- Closes one end of a drone's slide-in battery pack, and carries the pack on a rail. Both ends should take the same part: 120 a year.
- Case: a folded 1.5 mm channel, 272 mm high and 185 deep inside, open at the ends and front. The pack is 525 mm long outside; the cell block in it is 500.
- Datum: the pack's underside and the middle of its depth.
- Case and lifting handle: M5 screws from above and below, 64 mm either side of the middle.
- Face plate in front: M5 screws at heights 45 and 230.
- Rail: an acetal tongue 10 mm thick, centred at height 27. It reaches 5.5 mm in past the end's outer face. The pack is pushed on by hand, half blind.
- Load: half of 38 kg at 2.5 g, 470 N on the tongue. In a bad lift one handle may carry the whole pack.

Screws come into this part from all four edges and a groove runs across its face, so I start from a 12 mm plate of 6061-T6 and mill it. The cell block leaves 12.5 mm at each end, which 12 mm just fits.

The groove is 10.4 mm wide and 6.5 deep, giving the tongue 0.4 mm of play in height and 1 mm at its tip. Both mouths flare to 13.4 mm over the last 8 mm. On a 10 mm tongue that catches a pack held up to 1.7 mm too high or low, and sideways the rail leaves it only 0.5 mm, so as drawn the pack must be aimed closer than a half-blind push allows. Before this part is made, the rail needs both its ends tapered over 10 mm: 3 mm off the tongue's top and underside, and 3 mm off both the tongue's tip and the rail's flank below it, which stands 0.5 mm from the pack's lowest 22 mm. It then catches 4.7 mm in height and 3.5 mm sideways.

The M5 threads are 12 mm deep, well over twice the diameter, because the upper ones also hold the handle. Front and back edges are tapped alike: turned round, the same part fits the other end.

Two pockets, 140 x 92 mm and 9 deep, leave a 3 mm skin and save 0.6 kg. They keep clear of every thread and of the groove.

CAD program (CadQuery, mm):

```python
"""Pack end. It shuts the cell module in, and runs on a rail. Both ends of a pack are alike.

The origin is the middle of the inner face, 137.5 mm above the pack's underside; y points up, and z out of the pack.
END_POCKET_Z counts from there, FACE_SCREW_Z and GROOVE_Z from the underside.
"""

import cadquery as cq

THIN_T = 1.5
PACK_H = 275
PACK_DEPTH = 185
PACK_END_T = 12
FACE_SCREW_Z = (45, 230)
HANDLE_PITCH = 128
CASE_SCREW_Y = ((PACK_DEPTH - HANDLE_PITCH) / 2, (PACK_DEPTH + HANDLE_PITCH) / 2)
CASE_THREAD, END_POCKET, END_POCKET_Z, END_POCKET_DEPTH = 12, (140, 92, 9), (-40, 64), 9
GROOVE_Z, GROOVE_W, GROOVE_DEPTH, GROOVE_LEAD = 27, 10.4, 6.5, (8, 1.5)
PITCH = {3: 0.5, 4: 0.7, 5: 0.8, 6: 1, 8: 1.25, 10: 1.5, 20: 2.5}
SIDES = (-1, 1)


def at(x, y, z, axis):
    """A place whose z points along axis: out of a hole, or toward a screw's head."""
    return cq.Plane(origin=(x, y, z), xDir=(0, 0, 1), normal=axis)


def bore(body, places, d, depth):
    """Holes that go in from each place, against its z."""
    for place in places:
        body = body.cut(cq.Workplane(place).circle(d / 2).extrude(-depth))
    return body


def tap(body, places, d, depth):
    """Blind threads, with the tap drill two pitches deeper."""
    body = bore(body, places, d, depth)
    return bore(body, places, d - PITCH[d], depth + 2 * PITCH[d])


END_H = PACK_H - 2 * THIN_T
END_EDGE_HOLES = [at(y - PACK_DEPTH / 2, way * END_H / 2, PACK_END_T / 2, (0, way, 0)) for y in CASE_SCREW_Y for way in SIDES] + \
                 [at(way * PACK_DEPTH / 2, z - PACK_H / 2, PACK_END_T / 2, (way, 0, 0)) for z in FACE_SCREW_Z for way in SIDES]


def groove_wall():
    """The upper wall of the rail groove, from end to end, flared at both mouths."""
    half, (run, flare) = PACK_DEPTH / 2, GROOVE_LEAD
    return [(-half - run, GROOVE_W / 2 + 2 * flare), (run - half, GROOVE_W / 2), (half - run, GROOVE_W / 2), (half + run, GROOVE_W / 2 + 2 * flare)]


pocket_w, pocket_h, pocket_r = END_POCKET
pockets = (
    cq.Workplane("XY", origin=(0, 0, PACK_END_T))
    .pushPoints([(0, z) for z in END_POCKET_Z])
    .rect(pocket_w, pocket_h)
    .extrude(-END_POCKET_DEPTH)
    .edges("|Z")
    .fillet(pocket_r)
)
groove = (
    cq.Workplane("XY", origin=(0, GROOVE_Z - PACK_H / 2, PACK_END_T))
    .polyline([(x, -y) for x, y in groove_wall()] + groove_wall()[::-1])
    .close()
    .extrude(-GROOVE_DEPTH)
)
end = (
    cq.Workplane("XY")
    .rect(PACK_DEPTH, END_H)
    .extrude(PACK_END_T)
    .edges("|Z")
    .fillet(3)
    .cut(pockets)
    .cut(groove)
)
end = tap(end, END_EDGE_HOLES, 5, CASE_THREAD)

result = end
```
